An acrylic dome on an underwater camera housing needs a ring that clamps it to its flange. The flange's front face is the datum. The dome's rim is 93 mm across and stands 3 mm proud of that face; above the rim the dome is 84 mm across. The flange has six M3 threads on a 100 mm circle, one at the top, and is itself 108 mm across; nothing may stand out beyond it. In the sea, pressure holds the dome down. On deck the ring must hold it against 0.2 bar of warm air inside, about 120 N, and keep the face seal squeezed. Salt water reaches every side. Make 2,400 a year.

The load is small, about 20 N a screw besides the seal's push, so the ring can be slim. It is 5.5 mm thick, turned from 6061, milled outside and hard anodised against salt.

Its bore has a step. A seat of 93.4 mm, 3.1 mm deep, fits over the dome's rim with 0.2 mm of room all round, so the ring doesn't pinch the acrylic sideways. Above it a 2.4 mm lip closes in to 84.6 mm. That covers about 4 mm of the rim and still clears the dome.

The ring comes to rest on the flange, so that the screws cannot crush the acrylic. With a seat only as deep as the rim is proud, a rim 0.1 mm prouder would hold the ring off the flange and take the screws' load. So the seat is made 3.1 to 3.15 mm deep, for a rim that stands 2.9 to 3.1 mm proud. The dome can then lift by 0.25 mm at most, which leaves the face seal at least 0.2 of its 0.45 mm squeeze.

Six lugs of 3.5 mm radius surround the 3.4 mm screw holes and reach 53.5 mm from the centre, inside the flange's edge. Between them the ring is cut back to 49.5 mm radius, with 6 mm blends.

The part in CadQuery (millimetres):

```python
"""Dome ring."""

import math
import cadquery as cq

CLEAR = {2: 2.4, 2.5: 2.9, 3: 3.4, 4: 4.5, 5: 5.5}
MAIN_BORE = 96
BOLT_OVER = 2
BOLTS = 6
CAP_T = 5.5
DOME_R = 42
DOME_FLANGE = (46.5, 3)
DOME_PLAY = 0.2
DOME_ROOM = 0.1  # over the rim, +0.05/0, so that the ring rests on the flange and not on the acrylic
RING_R, RING_LUG, RING_BLEND = 49.5, 3.5, 6  # the dome's ring is cut back between the lugs for its screws


def bolt_circle(bore):
    return cq.Workplane("XY").polarArray(bore / 2 + BOLT_OVER, 90, 360, BOLTS)


def dome_ring_bore():
    seat, lip, deep = DOME_FLANGE[0] + DOME_PLAY, DOME_R + 0.3, DOME_FLANGE[1] + DOME_ROOM
    return [(seat + 0.4, 0), (seat, 0.4), (seat, deep), (lip, deep), (lip, CAP_T)]


def dome_ring_blank():
    lugs = bolt_circle(MAIN_BORE).circle(RING_LUG).extrude(CAP_T)
    return (
        cq.Workplane("XY")
        .circle(RING_R)
        .extrude(CAP_T)
        .union(lugs)
        .edges("|Z")
        .filter(lambda e: abs(math.hypot(e.Center().x, e.Center().y) - RING_R) < 0.01 and abs(e.Center().y) > RING_LUG)
        .fillet(RING_BLEND)
    )


bore = (
    cq.Workplane("XZ")
    .polyline([(0, 0), *dome_ring_bore(), (0, CAP_T)])
    .close()
    .revolve(360, (0, 0, 0), (0, 1, 0))
)
holes = bolt_circle(MAIN_BORE).circle(CLEAR[3] / 2).extrude(CAP_T)

result = dome_ring_blank().cut(bore).cut(holes)
```
